- Guard for three needles under a pool robot. It is on whenever the robot is out of the water, and goes on and off by hand.
- Datum: top of the needle holder, on its axis; down is toward the points.
- Holder: 20 mm across for 8 mm, tapering to a flat ledge of 16 mm at 13 mm down, then an 11 mm neck.
- Two straight needles stand 6.5 mm to the left and right, with points 82 mm down.
- A third slants forward; its point is 13.5 mm ahead and 56 mm down. A nose under the neck carries it: 11 mm across at 20 mm down, 8 mm across at 24 mm down and 3 mm ahead, 5 mm across at 35 mm down and 6.7 mm ahead.
- The robot, 16 N, may rest on the guard's foot. None of that may reach a needle.
- While the robot swims, the guard sits on a peg on the spike's socket. The peg has the holder's outline down to the ledge, then a 12.4 mm pilot to 20 mm down, and a key 6.4 mm wide on its forward side as the guard sees it.
- It goes on under water too, and must not upset the robot's trim. Ten a year.

Weight comes first: it has to go into the holder, so a shoulder inside stops on the ledge at 13 mm. The floor then lies 85 mm down, 3 mm beyond the longest points.

Below the shoulder the inside is a 13 mm core with three grooves, 7 mm wide, one for each needle. They keep the guard slim and let it on only with the slanted needle forward.

The cup above is 20.6 mm inside. Two fingers, 8 mm wide and cut free by 1 mm slits, snap over the holder's top edge with barbs that overlap it by 0.5 mm. The pull to free them is estimated at 14 N and should be checked by hand.

Drain holes of 3 mm at the foot let out air and water. Walls are 1.6 mm.

Sintered nylon springs back at the fingers. It is about as dense as water, so the trim hardly changes wherever the guard sits.

The model, in CadQuery:

```python
"""Needle sheath. Covers all three points out of the water, and rides on the socket's peg while the robot swims; drawn as it sits on the holder.

Its shoulder stops on the holder's ledge, so the robot's weight passes the needles by, and the nose keys it in the forward flute.
Two fingers snap over the holder's top, and let go at about 14 N."""

from math import cos, radians, sin
import cadquery as cq

LEAD_IN = 0.4
HOLDER_D = 20
HOLDER_LEDGE = (16, 13)
HOLDER_NECK_D = 11
HOLDER_L = 20
TIP_ROWS = [(0, -HOLDER_L, HOLDER_NECK_D), (3, -24, 8)]  # x, z, diameter
TIP_SLANT = 18
TIP_NOSE_L = 12
NEEDLE_Y = 6.5
LONG_NEEDLE = 80
SHORT_NEEDLE = 30
NEEDLE_SEAT = 8
NEEDLE_TOP = -2
SHEATH_WALL, SHEATH_PLAY, SHEATH_CORE_D, SHEATH_FLUTE, SHEATH_SPARE, SHEATH_DRAIN = 1.6, 0.3, 13, 7, 3, 3
SHEATH_LIP, FINGER_W, FINGER_SLIT, FINGER_BARB = 3, 8, 1, 0.5
TIP_WAY = cq.Vector(sin(radians(TIP_SLANT)), 0, -cos(radians(TIP_SLANT)))
SHORT_POINT = cq.Vector(TIP_ROWS[-1][0], 0, TIP_ROWS[-1][1]) + TIP_WAY * (TIP_NOSE_L + SHORT_NEEDLE - NEEDLE_SEAT)


def sheath_section(diameter, wall, bottom):
    """A round core with a flute for each needle, from the lip down to bottom."""
    width = SHEATH_FLUTE + 2 * wall
    top = cq.Workplane("XY", origin=(0, 0, SHEATH_LIP))
    depth = bottom - SHEATH_LIP
    core = top.circle(diameter / 2 + wall).extrude(depth)
    sides = top.slot2D(2 * NEEDLE_Y + width, width, 90).extrude(depth)
    front = top.center(SHORT_POINT.x / 2, 0).slot2D(SHORT_POINT.x + width, width).extrude(depth)
    return core.union(sides).union(front)


cup, shoulder, floor = HOLDER_D + 2 * SHEATH_PLAY, -HOLDER_LEDGE[1], NEEDLE_TOP - LONG_NEEDLE - SHEATH_SPARE
wall, tip = (cup + SHEATH_WALL) / 2, HOLDER_D / 2 - FINGER_BARB
barbs = (
    cq.Workplane("XZ")
    .polyline([(wall, tip - wall + LEAD_IN / 2), (wall, SHEATH_LIP), (cup / 2, SHEATH_LIP), (tip, 2 * LEAD_IN), (tip, LEAD_IN / 2)])
    .close()
    .revolve(360, (0, 0, 0), (0, 1, 0))
    .intersect(cq.Workplane("XY").box(FINGER_W, 2 * cup, cup))
)
slits = (
    cq.Workplane("XY", origin=(0, 0, shoulder))
    .rarray(FINGER_W + FINGER_SLIT, cup, 2, 2)
    .box(FINGER_SLIT, cup / 2, cup, centered=(True, True, False))
)
# drains, which let the air out too
floor_drain = cq.Workplane("XY", origin=(0, 0, floor)).circle(SHEATH_DRAIN / 2).extrude(-SHEATH_WALL)
side_drains = cq.Workplane("XZ", origin=(0, 0, floor + SHEATH_DRAIN)).circle(SHEATH_DRAIN / 2).extrude(cup, both=True)

sheath = (
    sheath_section(cup, SHEATH_WALL, shoulder - SHEATH_WALL)
    .union(sheath_section(SHEATH_CORE_D, SHEATH_WALL, floor - SHEATH_WALL))
    .cut(sheath_section(cup, 0, shoulder))
    .cut(sheath_section(SHEATH_CORE_D, 0, floor))
    .union(barbs)
    .cut(slits)
    .cut(floor_drain)
    .cut(side_drains)
)

result = sheath
```
